- Leads the front edge of embossed tape down into its track. Datum: the front rail's entry end, inner face and top.
- The tape leaves the bottom of a reel whose axis is 362 mm ahead and 247 mm up. It arrives at 12° from a full 330 mm reel and at 26° from a 60 mm winding radius, pulled with 1 to 2 N.
- Rail: 25 mm wide, M4 threads 20.5 and 30 mm from its end, 17.5 mm from its face. The tape's ledge is 4.75 mm wide.
- A table on the rail begins 47 mm from the end. Beside the rail, 1.1 mm off its back, the same table reaches to 13 mm from the end. Its underside is level with the rail's top.
- For 8 mm tape this rail closes to 4.4 mm from the opposite one. The guide there reaches 4 mm across the gap, 1.52 mm above this rail's top, and bends up 25° from 8 mm inside the rail's end. The two must pass.
- The operator's hands thread the tape here.
- Yearly need: 120.

Forces are tiny, so clearance sets the sheet. On 8 mm tape this guide slides under the opposite one, which lies 1.52 mm above the rail. Sheet of 1.21 mm leaves 0.3 mm between them on the flat, and more on the slope.

For the same reason the lip rises at 22°, 3° less than the opposite one. At the same 25° the two would nest with only 0.17 mm between their slopes. A press brake holds a bend to about 1°, and over the slope's 15 mm of straight that is 0.26 mm, so the lips could meet edge to edge as the rail closes. At 22°, with the corner 8 mm inside the rail's end like the other's, over 0.2 mm is left even with both bends 1° out the wrong way. Tape from a nearly empty reel, which comes in at 26°, turns by 4° at the lip's end.

The lip stands 10 mm out from the rail's end and reaches 4 mm over the track, so it catches the tape's edge before the ledge begins. The bend's underside has a radius of 21 mm, over which the tape slides without a kink.

Behind the lip a narrower foot lies on the rail, 5.5 mm back from its face. Its two slots give 3 mm of travel away from the track for lining it up. Only 1.1 mm of that can be used before its outer edge meets the table beside the rail; for more, the table must be set back first.

The piece is laser-cut from 304 and bent once. It needs no coating that the tape could wear off. The lip's corners have a 3 mm radius, and tumbling dulls the edges for the operator's fingers.

The part in build123d (millimetres):

```python
"""Front entry guide."""

from math import acos, radians, sin, tan
from build123d import *

CUT = Mode.SUBTRACT
CLEAR = {3: 3.4, 4: 4.5, 5: 5.5, 6: 6.6}


def about(middle, size):
    return middle - size / 2, middle + size / 2


THIN = 1.21
SHEET = 1.52
RAIL_W = 25
SET_BACK = 3  # tables and entry guides are lined up with the rails in slots
ENTRY_HOLES, ENTRY_OUT, ENTRY_RISE = (30, 20.5), 17.5, 22  # the opposite guide rises 25, so that this one passes under it even with both bends 1 degree out
ENTRY_TONGUE_X, ENTRY_TONGUE_W, ENTRY_TONGUE_DROP = (17.5, 24.5), 3, SHEET + 0.25  # a tongue that only the opposite guide has (side = -1)


def profile(plane, corners):
    """A closed sketch through corners (u, v) or (u, v, radius)."""
    points, runs = [Vector(c[0], c[1]) for c in corners], []
    for k, (p, corner) in enumerate(zip(points, corners)):
        if len(corner) == 2:
            runs.append((p, None, p))
            continue
        a, b = (points[k - 1] - p).normalized(), (points[(k + 1) % len(points)] - p).normalized()
        half, r = acos(a.dot(b)) / 2, corner[2]
        runs.append((p + a * (r / tan(half)), p + (a + b).normalized() * (r / sin(half) - r), p + b * (r / tan(half))))
    with BuildSketch(plane) as sketch:
        with BuildLine():
            for (start, middle, end), following in zip(runs, runs[1:] + runs[:1]):
                if middle is not None:
                    ThreePointArc(start, middle, end)
                if (following[0] - end).length > 1e-6:
                    Line(end, following[0])
        make_face()
    return sketch.sketch


def oblong(u, v, r=0):
    return [(a, b, r) if r else (a, b) for a, b in ((u[0], v[0]), (u[1], v[0]), (u[1], v[1]), (u[0], v[1]))]


def folded(line, t):
    """Corners of a bent sheet's section: line is one face, and the metal lies to its left. A bend's inside radius is t, or the third number of its point."""
    points = [Vector(p[0], p[1]) for p in line]
    ways = [(b - a).normalized() for a, b in zip(points, points[1:])]
    near, far = [], []
    for p, given, a, b in zip(points, line, ways[:1] + ways, ways + ways[-1:]):
        q = p + Vector(-a.Y - b.Y, a.X + b.X) * (t / (1 + a.dot(b)))
        turn, r = a.cross(b).Z, given[2] if len(given) > 2 else t
        near.append((p.X, p.Y, r + t * (turn > 0)) if abs(turn) > 1e-9 else (p.X, p.Y))
        far.append((q.X, q.Y, r + t * (turn < 0)) if abs(turn) > 1e-9 else (q.X, q.Y))
    return near + far[::-1]


def prism(axis, corners, span, mode=Mode.ADD):
    """A profile extruded along "x" (corners in y, z), "y" (x, z) or "z" (x, y)."""
    low, high = sorted(span)
    plane = {"x": Plane.YZ.offset(low), "y": Plane.XZ.offset(-high), "z": Plane.XY.offset(low)}[axis]
    extrude(profile(plane, corners), amount=high - low, dir=plane.z_dir, mode=mode)


def slot(x, y, width, z):
    """An upright slot between two centres along y."""
    prism("z", oblong(about(x, width), (min(y) - width / 2, max(y) + width / 2), width / 2), z, CUT)


side = 1

with BuildPart() as part:
    prism("y", folded([(-10, 18 * tan(radians(ENTRY_RISE))), (8, 0, 20), (15, 0)], THIN), (-4, RAIL_W))
    fillet(part.faces().sort_by(Axis.X)[0].edges().group_by(SortBy.LENGTH)[0], 3)
    prism("z", [(15, 5.5), (36, 5.5, 3), (36, RAIL_W, 3), (15, RAIL_W)], (0, THIN))
    for x in ENTRY_HOLES:
        slot(x, (ENTRY_OUT - SET_BACK, ENTRY_OUT), CLEAR[4], (0, THIN))
    if side < 0:
        prism("y", folded([(15, 0), (ENTRY_TONGUE_X[0], 0), (ENTRY_TONGUE_X[1], -ENTRY_TONGUE_DROP)], THIN), (0, ENTRY_TONGUE_W))
        mirror(about=Plane.XZ, mode=Mode.REPLACE)

result = part.part
```
